The fixed foot of a 2 m welding robot, which also houses its plugs and wiring. Datum: centre of the underside, Z up, plugs toward −X.

- Below: four M16 bolts on a 290 mm square; 10 mm pins at (±108, −145).
- Turning reducer: 176 mm diameter, seated at Z 212, nine M12 screws from below on a 132 mm circle. Its old grease leaves at (0, −66) in that seat, through this part to an M10 × 1 plug on the −Y side.
- Cable tube: 65 mm, up the axis; its flange meets Z 188 with four M5 on 84 mm.
- The turret turns above Z 234.
- Stop pin: upright 25 mm hole, 60 deep, at (−160, 0), mouth at Z 218; 26 kN sideways, 25 mm above the mouth.
- Plug plate, 170 × 136 mm, at X −205; battery cover, 110 × 96 mm, at Y 166; bottom cover, 300 mm round, against Z 10, with eight M5 on 286 mm.
- Crash moment 8 kN m. The 300 kg robot is lifted by this part.
- Dusty workshop; 400 a year.

A hollow foot with a deck, a plug box and a pin boss is a casting, and at 400 a year a sand casting. Grey iron is stiff, and weight this low does not load any axis.

The walls are 9 mm round a 268 mm neck. The deck is 24 mm thick between reducer and tube flange. Gussets run from the neck toward the flange's corners, where the bolts pull. Crossed reliefs, 7 mm deep, leave only four corner pads to bear on the plate below, so the base cannot rock on its middle.

The pin's hole has at least 17 mm of iron round it. Four side bosses, tapped M12 and 24 mm deep, take eye bolts.

The top face ends at Z 232, 2 mm under the turret. It is machined with the reducer's seat and the tube's bore; the base then stands on it while the underside is faced, which keeps the two parallel.

The model, in CadQuery:

```python
"""Base."""

import math
import cadquery as cq

X, Y, Z = cq.Vector(1, 0, 0), cq.Vector(0, 1, 0), cq.Vector(0, 0, 1)
draft, face_draft = math.tan(math.radians(1.5)), math.tan(math.radians(1.1))
stock, crown = 3, 5.5        # on machined faces of castings; at the parting, where the draft adds to it
lead_in = 0.5
ring_squeeze = 0.5           # of a 2 mm O-ring cord
mark_width = 5               # of the notches by which the axes are zeroed
plug_d = 10
plug_pitch = 1
pitch_of = {3: 0.5, 4: 0.7, 5: 0.8, 6: 1.0, 8: 1.25, 10: 1.5, 12: 1.75, 16: 2.0}
clear_of = {3: 3.4, 4: 4.5, 5: 5.5, 6: 6.6, 8: 9, 10: 11, 12: 13.5, 16: 17.5}


def facing(way, at=(0, 0, 0), x=None):
    """The plane through at that looks along way."""
    return cq.Plane(at, x or (Y if abs(way.x) > 0.9 else X), way)


def side(y):
    """The plane of a side view (X, Z) at this y."""
    return facing(-Y, (0, y, 0))


def around(z, circle, count, first=0):
    """The points of a bolt circle at this height."""
    angles = [math.radians(first + 360 * k / count) for k in range(count)]
    return [cq.Vector(circle / 2 * math.cos(a), circle / 2 * math.sin(a), z) for a in angles]


def corners(plane, z, across, along):
    return [plane.toWorldCoords((u * across / 2, v * along / 2, z)) for u, v in ((1, 1), (-1, 1), (-1, -1), (1, -1))]


def hull(work, circles, less=0.0):
    """The outline that a string takes round circles (u, v, r), anticlockwise. less moves it inward."""
    circles = [(u, v, r - less) for u, v, r in circles]
    normals = []
    for (ua, va, ra), (ub, vb, rb) in zip(circles, circles[1:] + circles[:1]):
        normals.append(math.atan2(vb - va, ub - ua) - math.acos((ra - rb) / math.hypot(ub - ua, vb - va)))

    def spot(k, angle):
        u, v, r = circles[k]
        return u + r * math.cos(angle), v + r * math.sin(angle)

    work = work.moveTo(*spot(0, normals[-1]))
    for k in range(len(circles)):
        before, after = normals[k - 1], normals[k]
        turn = (after - before) % math.tau
        work = work.threePointArc(spot(k, before + turn / 2), spot(k, after)).lineTo(*spot((k + 1) % len(circles), after))
    return work.close()


def rounded(u0, u1, v0, v1, r):
    """The four corner circles of a rounded rectangle."""
    return [(u0 + r, v0 + r, r), (u1 - r, v0 + r, r), (u1 - r, v1 - r, r), (u0 + r, v1 - r, r)]


def spun(profile, plane=facing(Z)):
    """The profile (r, z) revolved about the plane's normal."""
    return (
        cq.Workplane(cq.Plane(plane.origin, plane.xDir, -plane.yDir))
        .polyline(profile)
        .close()
        .revolve(360, (0, 0, 0), (0, 1, 0))
    )


def ruled(*sections):
    return cq.Workplane(obj=cq.Solid.makeLoft([s.val() for s in sections], True))


def drawn(circles, y0, y1, edge=0, parting=0):
    """A cast block with this outline in the side view, from y0 to y1, drafted away from the parting; edge rounds its free ends."""
    levels = [y0, *([parting] if y0 < parting < y1 else []), y1]
    near = min(abs(y - parting) for y in levels)
    block = ruled(*(hull(cq.Workplane(side(y)), circles, draft * (abs(y - parting) - near)) for y in levels))
    return block.faces("<Y or >Y").edges().fillet(edge) if edge else block


def beyond(at, way, pull, reach=700):
    """All that lies beyond a flat cast face through at, which falls away from the parting by the draft."""
    return (
        cq.Workplane(cq.Plane(at, way, way.cross(pull)))
        .polyline([(0, 0), (-face_draft * reach, -reach), (reach, -reach), (reach, reach), (-face_draft * reach, reach)])
        .close()
        .extrude(reach, both=True)
    )


def seat(at, way, d, depth=0, stock=0, fit=False):
    """A round machined face or bore: its mouth lies at at, with stock above it."""
    r, c = d / 2, lead_in * fit
    wall = [(r, -depth), (r, -c), (r + c, 0), (r + c, stock + 0.5)] if c else [(r, -depth), (r, stock + 0.5)]
    return spun([(0, -depth), *wall, (0, stock + 0.5)], facing(way, at))


def pad(plane, across, along, r, depth=0, stock=0):
    """A machined face or pocket with a rounded rectangle for its outline, about the plane's origin."""
    work = cq.Workplane(plane).workplane(offset=-depth)
    return hull(work, rounded(-across / 2, across / 2, -along / 2, along / 2, r)).extrude(depth + stock + 0.5)


def zero_mark(centre, way, outward, radii, depth=4):
    """A notch in the rim of a joint's face. With the joint at zero it is in line with that of the next link, and a gauge drops into both."""
    middle = centre + outward * (sum(radii) / 2) - way * depth
    return (
        cq.Workplane(facing(way, middle, outward))
        .slot2D(radii[1] - radii[0] + mark_width, mark_width)
        .extrude(depth + 0.5)
    )


def holes(kind, spots, way, d, depth, through=False, stock=0, fine=0):
    """Holes from their mouths inward. kind: drill, flat (a counterbore or spot face), ream or tap."""
    drill, drilled = d, depth  # drilled is how deep the drill's full diameter goes
    if kind == "tap":
        pitch = fine or pitch_of[d]
        drill, drilled = round(round((d - pitch) * 10 + 0.01) / 10, 2), depth + 3 * pitch
    elif kind == "ream":
        drill, drilled = d - 0.2, depth + 1
    r, core, top = d / 2, drill / 2, stock + 0.5
    if through or kind == "flat":
        floor = [(r, -depth - 0.5 * through), (0, -depth - 0.5 * through)]
    else:
        floor = [(r, -depth), *([(core, -depth), (core, -drilled)] if core < r else []), (0, -drilled - core * math.tan(math.radians(20)))]
    hole = spun([(0, top), (r, top), *floor]).val()
    return cq.Workplane().add([hole.moved(cq.Location(facing(way, p))) for p in spots])


base_top, deck_top, deck_under = 232, 212, 188
j1_carrier_d, j1_carrier_circle = 176, 132
j1_carrier_spots = lambda z: around(z, j1_carrier_circle, 9, 10)
j1_mark = cq.Vector(math.cos(math.radians(-14)), math.sin(math.radians(-14)), 0)
j1_seal = (65, 80, 8)
tube_flange_d = 100
tube_circle = 84
base_bolts = 290
base_dowels = [cq.Vector(x, -145, 0) for x in (-108, 108)]  # a round dowel and a diamond pin
base_dowel_d = 10
base_dowel_hole = 14
flange_half, flange_thickness, relief_width, relief_depth = 170, 24, 170, 7
foot_r, neck_r, cone_top, base_wall = 150, 134, 165, 9
box_half, box_bottom, box_top = 88, 14, 164
box_floor, box_sill = 27, 14  # behind the connector plate's sill the floor is cored down
connector_plane = facing(-X, (-205, 0, 90))
connector_screws = (152, 112)
battery_plane = facing(Y, (0, 166, 86))
battery_screws = (96, 82)
j1_buffer_spot = cq.Vector(-160, 0, 218)
buffer_d = 26
j1_pin_d = 25
j1_pin_depth = 60
base_clip_spot = cq.Vector(-75, 38, deck_under)
lifting_bosses, lifting_z, lifting_y = (-72, 72), 186, 138  # for eye bolts DIN 580 M12
lifting_spots = lambda s: [cq.Vector(x, s * lifting_y, lifting_z) for x in lifting_bosses]
round_boss_spot, earth_point_spot = cq.Vector(0, -neck_r - 2, 182), cq.Vector(-182, 2 - box_half, 127)
drain_d, drain_ring = 6, 8
drain_spot, drain_plug_spot = cq.Vector(0, -j1_carrier_circle / 2, deck_top), round_boss_spot + Y * 3
floor_d, floor_z, floor_circle = 300, relief_depth + 3, 286  # the bottom cover shuts the electrical room above the reliefs
floor_spots = lambda z: around(z, floor_circle, 8, 22.5)

base_faces = (
    cq.Workplane()
    # underside
    .add(pad(facing(-Z), 2 * flange_half + 24, 2 * flange_half + 24, 32, stock=stock))
    # reliefs along and across
    .add(pad(facing(-Z), 2 * flange_half + 90, relief_width, 32, relief_depth))
    .add(pad(facing(-Z), relief_width, 2 * flange_half + 90, 32, relief_depth))
    # cover recess
    .add(seat(Z * 0, -Z, floor_d + 2, floor_z))
    # deck underside and tube bore
    .add(seat(Z * deck_under, -Z, tube_flange_d + 4, stock=stock + 1))
    .add(seat(Z * deck_under, -Z, j1_seal[0], 30, fit=True))
    # top face and reducer seat
    .add(seat(Z * base_top, Z, 2 * neck_r + 4, stock=crown))
    .add(seat(Z * base_top, Z, j1_carrier_d, base_top - deck_top, fit=True))
    # J1 zero mark
    .add(zero_mark(Z * base_top, Z, j1_mark, (neck_r - 6, neck_r + 5)))
    # buffer seat
    .add(seat(j1_buffer_spot, Z, buffer_d + 14, stock=stock))
    # connector face
    .add(pad(connector_plane, 2 * box_half + 24, box_top - box_bottom + 24, 32, stock=crown))
    # battery face
    .add(pad(battery_plane, 140, 112, 10, stock=stock))
)

base_holes = (
    cq.Workplane()
    # base bolts and dowels
    .add(holes("drill", corners(facing(Z), 0, base_bolts, base_bolts), -Z, clear_of[16], 30, through=True))
    .add(holes("ream", base_dowels, -Z, base_dowel_d, base_dowel_hole))
    # cover screws
    .add(holes("tap", floor_spots(floor_z), -Z, 5, 9))
    # head seats
    .add(holes("flat", j1_carrier_spots(deck_under), -Z, 22, 0, stock=stock + 1))
    # clip seat and screw
    .add(holes("flat", [base_clip_spot], -Z, 16, 0, stock=stock + 1))
    .add(holes("tap", [base_clip_spot], -Z, 6, 14))
    # tube screws
    .add(holes("tap", around(deck_under, tube_circle, 4, 45), -Z, 5, 12))
    # reducer screws
    .add(holes("drill", j1_carrier_spots(deck_top), Z, clear_of[12], deck_top - deck_under + stock, through=True))
    # bolt seats
    .add(holes("flat", corners(facing(Z), flange_thickness, base_bolts, base_bolts), Z, 32, 0, stock=5))
    # drain, with its ring seat, plug and way
    .add(holes("flat", [drain_spot], Z, drain_ring + 4, 2 - ring_squeeze))
    .add(holes("drill", [drain_spot], Z, drain_d, deck_top - drain_plug_spot.z + 1))
    .add(holes("flat", [drain_plug_spot], -Y, 18, 0, stock=stock))
    .add(holes("tap", [drain_plug_spot], -Y, plug_d, 12, fine=plug_pitch))
    .add(holes("drill", [drain_plug_spot], -Y, drain_d, drain_spot.y - drain_plug_spot.y + 1))
    # earth point
    .add(holes("flat", [earth_point_spot], -Y, 16, 0, stock=2))
    .add(holes("tap", [earth_point_spot], -Y, 6, 10))
    # stop pin
    .add(holes("ream", [j1_buffer_spot], Z, j1_pin_d, j1_pin_depth))
    # connector screws
    .add(holes("tap", corners(connector_plane, 0, *connector_screws), -X, 5, 12))
    # battery screws
    .add(holes("tap", corners(battery_plane, 0, *battery_screws), Y, 4, 10))
    # eye bolt seats
    .add(holes("flat", lifting_spots(1), Y, 32, 0, stock=2))
    .add(holes("flat", lifting_spots(-1), -Y, 32, 0, stock=2))
    # lifting bosses
    .add(holes("tap", lifting_spots(1), Y, 12, 24))
    .add(holes("tap", lifting_spots(-1), -Y, 12, 24))
)


def bevelled(half, r):
    """A square in plan whose sides along the pull have their draft."""
    a, b = half - r, (half - r) * (1 + draft)
    return [(-a, -a, r), (a, -a, r), (b, 0, r), (a, a, r), (-a, a, r), (-b, 0, r)]


def level(z):
    return cq.Workplane("XY", origin=(0, 0, z))


def base_body():
    body = (
        hull(level(-stock), bevelled(flange_half, 26))
        .extrude(34)
        .cut(beyond((0, 0, flange_thickness + crown), Z, Y))
        .union(spun([(0, 10), (foot_r + 1, 10), (neck_r, cone_top), (neck_r, base_top + 10), (0, base_top + 10)]))
        .union(ruled(hull(level(12), bevelled(126, 14)), hull(level(cone_top), bevelled(91, 14))))  # the corner gussets
        .union(drawn(rounded(connector_plane.origin.x - crown, -90, box_bottom, box_top + 2, 10), -box_half, box_half, 5))
        .union(drawn(rounded(j1_buffer_spot.x - 30, -118, box_top - 12, j1_buffer_spot.z + stock, 6), -34, 34, 4))
        .union(drawn(rounded(-60, 60, 10, 139, 12), 95, battery_plane.origin.y + stock))
    )
    for x in lifting_bosses:
        body = body.union(drawn(rounded(x - 23, x + 23, lifting_z - 22, lifting_z + 22, 10), -lifting_y - 2, lifting_y + 2, 3))
    return (
        body
        .union(spun([(0, -8), (14, -8), (12, 0), (0, 0)], facing(-Y, round_boss_spot)))
        .cut(beyond((0, 0, base_top + crown), Z, Y))
    )


def base_core():
    """The room inside, with the prints that carry it: above, behind, on the left, and below, where it also forms the flat underside."""
    r, deck = foot_r - base_wall, deck_under - stock
    room = spun([
        (0, -50), (r - 10, -50), (r - 10, 14), (r - 2, 28), (neck_r - base_wall, cone_top), (neck_r - 14, deck - 7), (neck_r - 26, deck), (29, deck),
        (29, deck_top + stock), (j1_carrier_d / 2 - stock, deck_top + stock), (j1_carrier_d / 2 - stock, base_top + 45), (0, base_top + 45),
    ])
    box_room = cq.Workplane()
    for x, z in ((-250, 42), (connector_plane.origin.x + box_sill, box_floor)):
        box_room = box_room.add(drawn(rounded(x, -80, z, 142, 12), -66, 66, 8))
    return (
        room
        .union(hull(level(-stock), bevelled(flange_half, 26)).extrude(-(50 - stock)))
        .union(box_room)
        .union(drawn(rounded(-42, 42, 48, 124, 12), 90, 205))
        .cut(drawn(rounded(-9, 9, drain_plug_spot.z - 10, deck + 8, 6), -neck_r, drain_spot.y + 9, 0, -neck_r))
        .cut(beyond((0, 0, base_top + 44), Z, Y))
        .cut(beyond((0, 0, -49), -Z, Y))
    )


# faces and seats first, then the holes
result = base_body().cut(base_core()).cut(base_faces).cut(base_holes)
```
